When the lid of our spin coater shuts, a pin under it dips through the bowl's wet ledge, and a lock's bolt catches it there. Design the piece that joins ledge, pin and lock without letting solvent into the cabinet.

Datum: the shut pin's axis and the ledge's top face. The ledge is 1.5 mm 316L sheet. The pin's head is 14 mm across and its tip is 34 mm down. As the pin rises out, its head drifts about 3 mm away from the hinge. The bolt's axis is level, 19 mm down, and points 42° off the direction to the hinge. It may pass up to 2 mm beside the pin's axis. Above the ledge the shut lid leaves 6 mm of room. The lock has an M16 × 1 nose, 11 mm long. Its shoulder belongs 20.7 mm from the pin's axis. The bowl's wall is 24 mm from that axis. A pull on the lid puts 310 N on the bolt, upward. 60 a year.

This is a cup with a side entrance, and everything below the ledge has to be tight. It is milled from 316L, which welds to the bowl and resists the solvents.

A 24 mm spigot passes through the ledge and stands 5 mm above it, so a film of liquid on the ledge does not run in. The 20 mm bore is 43 mm deep. It ends 3.8 mm below the pin's tip, on a closed 3 mm floor.

The bore's axis lies 1.8 mm further from the hinge than the pin's. That gives the 14 mm head 4.8 mm of room on the side toward which it drifts. On a common axis it would have 3 mm and could rub.

Below the ledge the body is a 35 × 26 mm block, because the lock needs a flat face and a long thread. The M16 × 1 thread runs from that face into the bore, and carries the bolt's load. A parallel thread is not tight by itself, so the lock is screwed in on a thread sealant that resists the solvents.

CAD program (CadQuery, mm):

```python
"""Lock socket. Welded into the ledge; the lid's pin dips into it, and the lock screws in from the dry side. Its origin is on the bolt's axis."""

import cadquery as cq

SHEET = 1.5
LEDGE_Z = 288
LOCK_Z = 269
SOCKET_D, SOCKET_BORE, SOCKET_TOP_Z, SOCKET_FLOOR_Z, SOCKET_Z = 24, 20, 293, 250, 247  # its rim stands above the ledge, and its floor is closed
SOCKET_W, SOCKET_REACH = 26, 22
LOCK_NOSE_D = 16

length = SOCKET_REACH + SOCKET_W / 2

block = (
    cq.Workplane("XY", origin=(SOCKET_REACH - length / 2, 0, SOCKET_Z - LOCK_Z))
    .rect(length, SOCKET_W)
    .extrude(LEDGE_Z - SHEET - SOCKET_Z)
    .edges("|Z")
    .fillet(2)
)
rim = cq.Workplane("XY").circle(SOCKET_D / 2).extrude(SOCKET_TOP_Z - LOCK_Z)
bore = (
    cq.Workplane("XY", origin=(0, 0, SOCKET_TOP_Z - LOCK_Z))
    .circle(SOCKET_BORE / 2)
    .extrude(SOCKET_FLOOR_Z - SOCKET_TOP_Z)
)
lock_hole = cq.Workplane("YZ").circle(LOCK_NOSE_D / 2).extrude(SOCKET_REACH)  # tapped through

result = block.union(rim).cut(bore).cut(lock_hole)
```
